A toy robot senses a child's hand on its head at three places, by electrodes hidden inside the plastic. All three use the same electrode, so 600,000 are needed a year.
- Sense a fingertip through 2 mm of ABS.
- Fit a flat round pocket, 25.6 mm across, inside each ear, and also lie against the gently domed inside of the crown.
- Take one wire, 0.8 mm over its insulation, which is soldered on before the electrode is fitted.
- Carry no load; the air is dry.

A fingertip of about 100 mm² behind 2 mm of ABS couples only some 1.3 pF (8.85e-12 x 3 x 1e-4 / 2e-3), so the electrode should be larger than the finger. I choose an 18 mm disc.

Copper takes solder directly, and at 0.1 mm it follows the dome of the crown. It is die-cut from foil and stuck in with adhesive.

The wire gets a tab at the edge, away from the sensing middle. The tab is a square corner whose sides run tangent to the disc, rounded at 1.5 mm. Disc and tab together still fit an 18 mm square, so the tab uses no extra strip. Its tip lies 12.1 mm from the centre, which leaves 0.7 mm to the pocket's wall.

The part in CadQuery (millimetres):

```python
"""Touch foil. Its wire is soldered to the tab before it is stuck in."""

import math
import cadquery as cq

FOIL_D = 18
FOIL_T = 0.1
FOIL_TAB_R = 1.5
FOIL_TAB = (FOIL_D / 2 - FOIL_TAB_R) * math.sqrt(2)  # the solder tab is a square corner

foil_c = FOIL_D / 2 * math.sqrt(0.5)
tab_c = FOIL_TAB_R * math.sqrt(0.5)

foil = (
    cq.Workplane("XY")
    .moveTo(foil_c, foil_c)
    .threePointArc((-FOIL_D / 2, 0), (foil_c, -foil_c))
    .lineTo(FOIL_TAB + tab_c, -tab_c)
    .threePointArc((FOIL_TAB + FOIL_TAB_R, 0), (FOIL_TAB + tab_c, tab_c))
    .close()
    .extrude(FOIL_T)
)

result = foil
```
